- A replaceable runner under a radar antenna's PVC housing; it takes the rubbing when the housing rides over something on the road.
- The housing's floor has a lengthwise dovetail groove: 10.4 mm wide at the mouth, 14.4 at its floor, 3.2 deep. Caps close it 678 mm apart.
- 14 mm to one side of the groove's middle, the housing's underside begins to curve up with a 10 mm radius. Obstacles arrive from that side or the other, across the strip.
- The housing travels 40 mm above the road; at least 30 must stay free.
- Load: up to 200 N, on a short length, at up to 1.7 m/s.
- No metal, because the radar looks down beside it.
- Grit, salt, -10 to 40 °C. 120 a year.

Metal is ruled out, and the strip has to slide over concrete and grit. HDPE is slippery and tough and takes no water. The section is the same all along, so it is an extruded profile, sawn to length.

Its upper side carries a dovetail, 10 mm at the neck, 13.6 at the head and 3 high. That leaves 0.2 mm of play above the head and on each side of the neck. At the head's edges, 3 mm up, the groove is only 14.15 mm wide, which leaves 0.275 mm a side. An extruded width like this varies by about 0.2 mm either way, or 0.1 a side, so a 14 mm head, with 0.075 a side, could jam. The head is still 3.2 mm wider than the groove's mouth, which holds it. The strip slides in from the end and needs no screws, which would wear off or catch. With a cap removed it can be changed.

Below, it stands 6 mm proud, so 34 mm remain above the road. The top is 28 mm wide and ends exactly where the housing's curve begins. From there a ramp of 11 mm length leads down to an 11 mm sole, at about 29 degrees, so an obstacle lifts the housing instead of catching. The other flank is steeper, 45 degrees.

At 675 mm it has 1.5 mm of play at each end, for the summer heat. HDPE grows by about 0.18 mm per metre and degree, the housing's PVC by 0.07, so from 20 to 40 °C the strip gains 0.675 x 20 x 0.11 = 1.5 mm on the groove. It has 3 mm in all, so half of that is left; with 0.5 mm at each end it would have 1 mm in all, and would press on the caps. How it behaves in the heat is to be tested.

CAD program (build123d, mm):

```python
"""Rear wear strip."""

from build123d import *

PIVOT_Y = 384
BOOM_CAP_T = 10
INNER_CAP_T = 6
BOOM_GAP = 24
BOOM_TIP = 748
BOW_TIE_PITCH = 84
BOOM_END = BOOM_TIP - BOOM_CAP_T - PIVOT_Y
BOOM_START = BOOM_GAP / 2 + INNER_CAP_T - PIVOT_Y
REAR_START = BOOM_START + BOW_TIE_PITCH / 2  # where the groove begins; it ends at BOOM_END
WEAR_T = 6
WEAR_TOP = 28
WEAR_SOLE = (-8, 3)
WEAR_END_PLAY = 1.5  # at 40 °C the strip has outgrown the groove by 1.5 in all
DOVETAIL = (10, 13.6, 3)  # neck, head, height; the groove is 14.15 wide at the head's edges


def dovetail(play=0):
    neck, head, height = DOVETAIL
    return [(neck / 2 + play, 0), (head / 2 + play, height + play), (-head / 2 - play, height + play), (-neck / 2 - play, 0)]


def wear_section():
    """Its long ramp lies toward +x and runs on from the housing's heel."""
    inner, outer = WEAR_SOLE
    with BuildSketch(Plane.XZ) as section:
        Polygon((-WEAR_TOP / 2, 0), (inner, -WEAR_T), (outer, -WEAR_T), (WEAR_TOP / 2, 0), *dovetail(), align=None)
    return section.sketch


start = REAR_START

with BuildPart() as strip:
    extrude(wear_section(), amount=(BOOM_END - start) / 2 - WEAR_END_PLAY, both=True)

result = strip.part
```
